Pupils must be able to swap the battery of their robot's controller with two fingers. This part holds the cells, closes the controller's underside and keeps itself in.

Measure from 0.1 mm below the centre of the underside, z up, y lengthwise. The bay is 42.2 x 74.2 mm and its roof lies at z 20. At its end y -37 a channel 2.2 mm wide runs on to y -39.2; use it so that the pack can't go in the wrong way round. Mid-length on each long side is an opening 13.4 mm wide out to the outer face at x 27.9. Its upper corners are round, radius 2.2 mm. Above it a fixed bar spans z 7.4 to 9, its inner edge at x 25.8. At the bar's two ends, side walls run inward to the bay; at the bar's height they stand only 12.93 mm apart. Pins plugged into the controller's sides and ends reach into the bay, to 20.1 mm from the middle in x and 36.1 mm in y, from z 1.3 up.

Contents: two pouch cells, 36 x 58 x 8 mm each, stacked, and a circuit board of 37 x 9.1 x 0.8 mm at the channel's end, its top at z 17.5. A flat lid closes the top; leave 1.3 mm below the bay's roof for it.

200,000 a year, each opened hundreds of times.

Hundreds of swaps rule out loose catches and screws, so the latches are part of the tray. ABS is springy enough, and one mould with two slides makes tray, arms and barbs together.

Each arm is 1.2 mm thick and 13 mm wide at its root, and stands up from the floor. Its barb hooks 0.5 mm over the bar at z 9.05. Bending 0.5 mm over a free length of about 7.9 mm strains the root by 1.5 x 1.2 x 0.5 / 7.9² = 1.4 %, which ABS can repeat. A grooved pad on each arm, flush with the outer face, takes the finger.

From z 7.2 up, arm and barb are only 12.5 mm wide. At the full 13 mm they would be 0.07 mm too wide for the 12.93 mm between the side walls at the bar, and could stick there; 12.5 mm leaves 0.2 mm on each side.

The floor is 41.8 x 73.8 mm and closes the bay with 0.2 mm all round. The box on it rises to z 18.7, with walls from 1.4 mm at the foot to 1.0 mm at the rim.

Two ribs with small fences carry the circuit board. A key 1.8 mm wide on that end runs in the channel; turned round, it meets the controller's underside.

The model, in build123d:

```python
"""Battery tray."""

import math
from build123d import *

SIDES = -1, 1
PITCH = 8
PLAY = 0.1  # the unit of all gaps; the tray's underside also lies at this z
DRAFT = 0.6
LEAN = math.tan(math.radians(DRAFT))
LEAD_IN = 0.3
WALL, RIB = 1.2, 1.1  # thickness of the latches' pads, and of the floor
SMALL_BOARD_T = 0.8
HUB_X = 28 - PLAY
BAY_X = 21.1
BAY_Y = 37.1
BAY_R = 1.5
LATCH_W, LATCH_H, LATCH_ARM_X, CATCH_X, CATCH_TOP, BARB, LATCH_TOP = 13, 7.2, (24.4, 25.6), 25.8, 9, 0.5, 11.5
LATCH_RIBS, LATCH_R = 3, 2
LATCH_HEAD_W = 12.5  # arm and barb above the pad: at the bar, the pocket's side walls stand 12.93 apart
PACK_X = 19.9
PACK_Y = 35.9
PACK_RIM = 18.7
PACK_KEY_END = -39  # a rib on the pack's contact end runs in a channel of the bay; turned round, it meets the hub's underside
PACK_BOARD, PACK_BOARD_TOP, PACK_RIB_X = ((-18.5, 18.5), (-34.5, -25.4)), 17.5, 15.5
HERE = [(0, 0, 0)]
CUT = Mode.SUBTRACT


def row(count, step=PITCH):
    return [(k - (count - 1) / 2) * step for k in range(count)]


def about(half, middle=0):
    return middle - half, middle + half


def put(shape, places, mode=Mode.ADD):
    with Locations(*places):
        add(shape, mode=mode)


def block(x, y, z, mode=Mode.ADD, places=HERE):
    """A box between two values on each axis."""
    with Locations(*places), Locations(tuple((a + b) / 2 for a, b in (x, y, z))):
        Box(*(abs(b - a) for a, b in (x, y, z)), mode=mode)


def drafted(outline, z0, z1, mode=Mode.ADD, places=HERE):
    """An outline drawn out from z0 to z1, narrowing by the draft."""
    with BuildPart() as prism:
        way = math.copysign(1, z1 - z0)
        extrude(outline, abs(z1 - z0), dir=(0, 0, way))
        draft(prism.faces().filter_by(Plane.XY, reverse=True), Plane((0, 0, 0), z_dir=(0, 0, way)), DRAFT)
    put(Pos(Z=z0) * prism.part, places, mode)


def oblong(x, y, r=0):
    with BuildSketch() as outline, Locations((sum(x) / 2, sum(y) / 2)):
        sides = abs(x[1] - x[0]), abs(y[1] - y[0])
        RectangleRounded(*sides, r) if r else Rectangle(*sides)
    return outline.sketch


def latch_corners(x0, x1, gap):
    """What the two round upper corners of a latch's pad leave free between x0 and x1, beyond a gap."""
    half, top = LATCH_W / 2 + gap, LATCH_H + gap
    with BuildPart() as corners:
        with BuildSketch(Plane.YZ.offset(x0)):
            add(oblong(about(half + PLAY), (LATCH_H - LATCH_R, top + PLAY)))
            add(oblong(about(half), about(top), LATCH_R + gap), mode=CUT)
        extrude(amount=x1 - x0)
    return corners.part


floor, lean = PLAY + RIB, LEAN * PACK_RIM
inner, outer = LATCH_ARM_X
pad, hook = HUB_X - WALL, CATCH_TOP + PLAY / 2
with BuildPart() as tray:
    extrude(Pos(Z=PLAY) * oblong(about(BAY_X - 2 * PLAY), about(BAY_Y - 2 * PLAY), BAY_R), RIB)
    drafted(oblong(about(PACK_X), about(PACK_Y), BAY_R), floor, PACK_RIM)
    drafted(oblong(about(PACK_X - lean - 1), about(PACK_Y - lean - 1), BAY_R - 1), PACK_RIM, floor, CUT)
    seat, fence = PACK_BOARD_TOP - SMALL_BOARD_T, PACK_BOARD[1][1] + PLAY
    for s in SIDES:  # ribs under the protection board, each with a fence for it
        drafted(oblong(about(RIB / 2 + lean, s * PACK_RIB_X), (RIB / 2 - PACK_Y, fence + RIB + lean)), floor, seat)
        block(about(RIB / 2, s * PACK_RIB_X), (fence, fence + RIB), (seat, PACK_BOARD_TOP - LEAD_IN))
    with BuildPart(mode=Mode.PRIVATE) as key:
        drafted(oblong(about(RIB - 2 * PLAY), (PACK_KEY_END, RIB / 2 - PACK_Y)), floor, PACK_RIM)
        chamfer(key.edges().group_by(Axis.Z)[-1].sort_by(Axis.Y)[0], WALL)
        block(about(RIB - 2 * PLAY), (PACK_KEY_END, RIB / 2 - PACK_Y), (PLAY, floor))
    add(key.part)
    # each latch: a wing, a springy arm with its barb, and the ribbed pad that a finger presses
    with BuildPart(mode=Mode.PRIVATE) as latch:
        with BuildSketch(Plane.XZ):
            Polygon((PACK_X, PLAY), (outer - PLAY, PLAY), (outer, LATCH_H - WALL), (pad, LATCH_H - WALL), (pad + PLAY, 1), (HUB_X, 1), (HUB_X, LATCH_H), (outer, LATCH_H), (outer, hook),
                    (CATCH_X + BARB, hook), (CATCH_X + BARB, hook + 0.5), (outer - LEAD_IN, LATCH_TOP), (inner, LATCH_TOP), (inner - LEAN * LATCH_TOP, floor), (PACK_X, floor), align=None)
        extrude(amount=LATCH_W / 2, both=True)
        add(latch_corners(outer, HUB_X, 0), mode=CUT)
        for s in SIDES:  # above the pad, arm and barb are narrower, to clear the pocket's side walls
            block((PACK_X, HUB_X), (s * LATCH_HEAD_W / 2, s * (LATCH_W / 2 + PLAY)), (LATCH_H, LATCH_TOP + PLAY), CUT)
        block(about(2 * PLAY, HUB_X), about(LATCH_W / 2 - 1.5), about(LEAD_IN), CUT, [(0, 0, z + (LATCH_H + 1) / 2) for z in row(LATCH_RIBS, 1.5)])
    put(latch.part, PolarLocations(0, 2))

result = tray.part
```
